This is the tilting joint between a truck's steering post and its handle. The datum is the middle of the tilt axis.

- Post: 40 mm round, domed 18 mm above the axis, with a 16 mm pin fixed across it.
- Tilt: upright to 50° forwards. Two return springs, one each side round the pin (5 mm wire, 60 mm mean coil, 22.5 mm long), each need a hole for an inward leg 30 mm from the axis.
- A released handle arrives upright with 5.6 J. A bought buffer, 25 mm wide and 20 high with an M6 × 10 stud, must catch it against the post.
- Handle: a 42 × 68 mm tongue that starts 68 mm above the axis, held by two M5 screws from behind at 88 mm, 40 mm apart.
- Tilt sensor: a ring round the pin, 52 mm wide and 8 mm thick, seated 30 mm out on the right, looking forwards, and held by two M3 screws 38 mm apart. Its 2 mm lead, and the handle's 4 mm lead from the top of the post, run up into the hollow tongue.
- The joint turns in a round well, 168 mm across at the axis, with its floor 86 mm below.

Hands touch it. 120 a year.

A ball of 82 mm radius about the tilt axis keeps the same gap to the well, about 2 mm, at every tilt. Its sides are cut flat at ±54 mm.

With pockets from five directions and a neck that blends into the ball, it would be slow to mill. It is investment cast in A356; the bore, spring holes, the hole for the sensor's lead and threads are machined afterwards.

A 41 mm slot from below takes the post. Side pockets for the springs start 30 mm out, which leaves webs of 9.5 mm round the 16.1 mm bore.

The buffer screws into a pocket 54 mm under the axis, where its face meets the post when the handle is upright. The slot runs on for 7° past upright, so the buffer can give about 6.6 mm before metal meets metal. Stopping 5.6 J in that length takes a mean force of 850 N. The other end of the slot stops the tilt at 50°.

The neck's socket is 43 × 69 mm, 1 mm more than the tongue each way, and the screws pull the tongue against its rear wall.

CAD program (build123d, mm):

```python
"""Knuckle."""

from math import acos, atan2, cos, degrees, dist, radians, sin, tan
from build123d import *

CUT, KEEP = Mode.SUBTRACT, Mode.INTERSECT
X, Y, Z = Vector(1, 0, 0), Vector(0, 1, 0), Vector(0, 0, 1)
SIDES = (-1, 1)
CLEAR = {3: 3.4, 4: 4.5, 5: 5.5, 6: 6.6, 8: 9, 10: 11, 12: 13.5}  # ISO 273
PITCH = {3: 0.5, 4: 0.7, 5: 0.8, 6: 1, 8: 1.25, 10: 1.5, 12: 1.75, 16: 2, 16.7: 1.337, 20: 2.5, 22: 1}  # coarse, but for G3/8 (16.7) and M22 x 1


def seat(x, y, z, way=Z):
    """A place whose z axis points out of the work, as a screw's head does."""
    return Plane((x, y, z), x_dir=Y if abs(way.X) > 0.9 else X - way * way.X, z_dir=way).location


def polar(r, angle, centre=(0, 0)):
    return centre[0] + r * cos(radians(angle)), centre[1] + r * sin(radians(angle))


SEAM = 1
TILT_Z = 945
BALL_R = 82
KNUCKLE_Y = 54
NECK_Z = 1050
TILT = 50
SPINDLE_HEAD = 40
TILT_PIN_D = 16
NECK_FOOT, SPRING_COIL, TILLER_WIRE = 68, 60, 5
BUFFER_H = 20
BUFFER_STUD = 10
BUFFER_Z = -54
BUFFER_POCKET = 32
OVERSWING = 7
BUFFER = seat(SPINDLE_HEAD / 2 + BUFFER_H, 0, BUFFER_Z, -X)
SPRING_SEATS = [seat(0, s * 30, s * SPRING_COIL / 2, Y * s) for s in SIDES]
NECK_SCREWS = [seat(29, s * 20, 88, X) for s in SIDES]
TILT_SENSOR, TILT_SENSOR_T, TILT_LEAD = seat(0, 30, 0, Y), 8, (-6, 22)
TILT_SENSOR_SCREWS = [seat(s * 19, 0, TILT_SENSOR_T) for s in SIDES]


def trace(corners, closed=True):
    """Lines and arcs through corners (u, v) or (u, v, radius)."""
    points, turns, edges = [Vector(*c[:2]) for c in corners], [], []
    for k, (p, corner) in enumerate(zip(points, corners)):
        if len(corner) > 2 and corner[2]:
            a, b, r = (points[k - 1] - p).normalized(), (points[(k + 1) % len(points)] - p).normalized(), corner[2]
            half = radians(a.get_angle(b)) / 2
            turns.append((p + a * (r / tan(half)), p + (a + b).normalized() * (r / sin(half) - r), p + b * (r / tan(half))))
        else:
            turns.append((p,))
    for k, turn in enumerate(turns):
        if len(turn) == 3:
            edges.append(Edge.make_three_point_arc(*turn))
        following = turns[(k + 1) % len(turns)][0]
        if (closed or k + 1 < len(turns)) and (following - turn[-1]).length > 1e-4:
            edges.append(Edge.make_line(turn[-1], following))
    return Wire(edges)


def shape(*corners):
    return Face(trace(corners))


def rect(u0, u1, v0, v1, r=0):
    return shape((u0, v0, r), (u1, v0, r), (u1, v1, r), (u0, v1, r))


def disc(u, v, d):
    return Face(Wire.make_circle(d / 2, Plane((u, v, 0))))


def hull(*circles):
    """A lever's outline, anticlockwise round circles (u, v, radius)."""
    ways = [degrees(atan2(b[1] - a[1], b[0] - a[0]) - acos((a[2] - b[2]) / dist(a[:2], b[:2]))) for a, b in zip(circles, circles[1:] + circles[:1])]
    edges = []
    for k, (a, b) in enumerate(zip(circles, circles[1:] + circles[:1])):
        sweep = (ways[k] - ways[k - 1]) % 360
        edges.append(Edge.make_three_point_arc(*[polar(a[2], ways[k] - sweep * f, a) for f in (1, 0.5, 0)]))
        edges.append(Edge.make_line(polar(a[2], ways[k], a), polar(b[2], ways[k], b)))
    return Face(Wire(edges))


def slot(a, b, width):
    return hull((*a, width / 2), (*b, width / 2))


def arc_slot(centre, r, start, end, width):
    h, middle = width / 2, (start + end) / 2
    a, b = polar(r, start, centre), polar(r, end, centre)
    return Face(Wire([Edge.make_three_point_arc(*[polar(r + h, t, centre) for t in (start, middle, end)]),
                      Edge.make_three_point_arc(*[polar(h, end + t, b) for t in (0, 90, 180)]),
                      Edge.make_three_point_arc(*[polar(r - h, t, centre) for t in (end, middle, start)]),
                      Edge.make_three_point_arc(*[polar(h, start + t, a) for t in (180, 270, 360)])]))


def side_view(face, y0, y1, mode=Mode.ADD):
    """Extrudes a face drawn in x and z."""
    extrude(Plane.XZ.offset(-y0) * face, y1 - y0, dir=Y, mode=mode)


def end_view(face, x0, x1, mode=Mode.ADD):
    """Extrudes a face drawn in y and z."""
    extrude(Plane.YZ.offset(x0) * face, x1 - x0, dir=X, mode=mode)


def plan_view(face, z0, z1, mode=Mode.ADD):
    """Extrudes a face drawn in x and y."""
    extrude(Plane.XY.offset(z0) * face, z1 - z0, dir=Z, mode=mode)


def faces(many):
    return Sketch(list(many))


def turned(*corners, at=Location(), mode=Mode.ADD):
    """Revolves corners (radius, z) about the z axis of a place."""
    revolve(at * (Plane.XZ * shape(*corners)), Axis(at.position, Plane(at).z_dir), mode=mode)


def drilled(places, d, depth, start=0):
    """Holes from start to depth below these places."""
    with Locations(*[p * Pos(0, 0, -start) for p in places]):
        Cylinder(d / 2, depth - start, align=(Align.CENTER, Align.CENTER, Align.MAX), mode=CUT)


def blind(places, d, depth, start=0):
    """Tapped holes that end in a length of core hole and the drill's point."""
    core, foot = (d - PITCH[d]) / 2, depth + 2.5 * PITCH[d]
    for p in places:
        turned((0, -start), (d / 2, -start), (d / 2, -depth), (core, -depth), (core, -foot), (0, -foot - 0.6 * core), at=p, mode=CUT)


def bosses(places, d, height, start=0):
    with Locations(*[p * Pos(0, 0, start) for p in places]):
        Cylinder(d / 2, height - start, align=(Align.CENTER, Align.CENTER, Align.MIN))


def spread(places, pattern):
    return [a * b for a in places for b in pattern]


def finished(part):
    return part.part.solid() if len(part.part.solids()) == 1 else part.part


def oblong(u, v, r):
    return [(-u / 2, -v / 2, r), (u / 2, -v / 2, r), (u / 2, v / 2, r), (-u / 2, v / 2, r)]


def knuckle_cores():
    """The slot for the post, whose front end stops the tilt, with the buffer's pocket; the socket for the handle's tongue, with the way for the leads; and its screw holes."""
    half = SPINDLE_HEAD / 2
    stop = [polar(reach, 270 - TILT, polar(half, 180 - TILT)) for reach in (28, 120)]
    back = [polar(120, 270 + OVERSWING, polar(half, OVERSWING)), (half, half * tan(radians(OVERSWING / 2)))]
    with BuildPart() as below:
        side_view(shape(*back, (half, 34, 14), (stop[0][0], 34, 18), *stop, (stop[1][0], back[0][1])), -half - 0.5, half + 0.5)
        end_view(slot((0, BUFFER_Z), (0, -100), BUFFER_POCKET), half, half + BUFFER_H)
    with BuildPart() as above:
        plan_view(rect(-22, 21, -34.5, 34.5, 8), NECK_FOOT - SEAM, 140)
        plan_view(disc(-6, 0, 24), 34, NECK_FOOT - SEAM)
    with BuildPart() as rear:
        bosses(NECK_SCREWS, 10, 60)
        bosses(NECK_SCREWS, CLEAR[5], 0, -8)
    return below.part, above.part, rear.part


def knuckle_casting():
    with BuildPart() as part:
        with Locations(Rot(90, 0, 0)):
            Sphere(BALL_R)
        add(Solid.make_loft([Pos(0, 0, z) * trace(oblong(u, v, r)) for z, u, v, r in ((40, 128, 104, 44), (62, 92, 98, 28), (82, 64, 88, 15), (NECK_Z - TILT_Z - SEAM / 2, 58, 86, 13))]))
        side_view(rect(-100, 100, -100, 120), -KNUCKLE_Y, KNUCKLE_Y, KEEP)
        add(list(knuckle_cores()), mode=CUT)
        for s in SIDES:
            turned((0, 30), (50, 30, 4), (52, KNUCKLE_Y), (0, KNUCKLE_Y), at=seat(0, 0, 0, Y * s), mode=CUT)
            side_view(faces([arc_slot((0, 0), 37, -25, 25, 18), arc_slot((0, 0), 42, 66, 100, 8)]), *sorted((s * 4, s * 31)), CUT)
    return finished(part)


with BuildPart() as part:
    add(knuckle_casting())
    side_view(disc(0, 0, TILT_PIN_D + 0.1), -KNUCKLE_Y, KNUCKLE_Y, CUT)
    drilled(SPRING_SEATS, TILLER_WIRE + 0.2, 12)
    drilled(spread([TILT_SENSOR], TILT_SENSOR_SCREWS), 3, 20)
    drilled([TILT_SENSOR * Pos(TILT_LEAD[0], -TILT_LEAD[1])], 4, 12)
    blind([BUFFER], 6, BUFFER_STUD + 1)

result = finished(part)
```
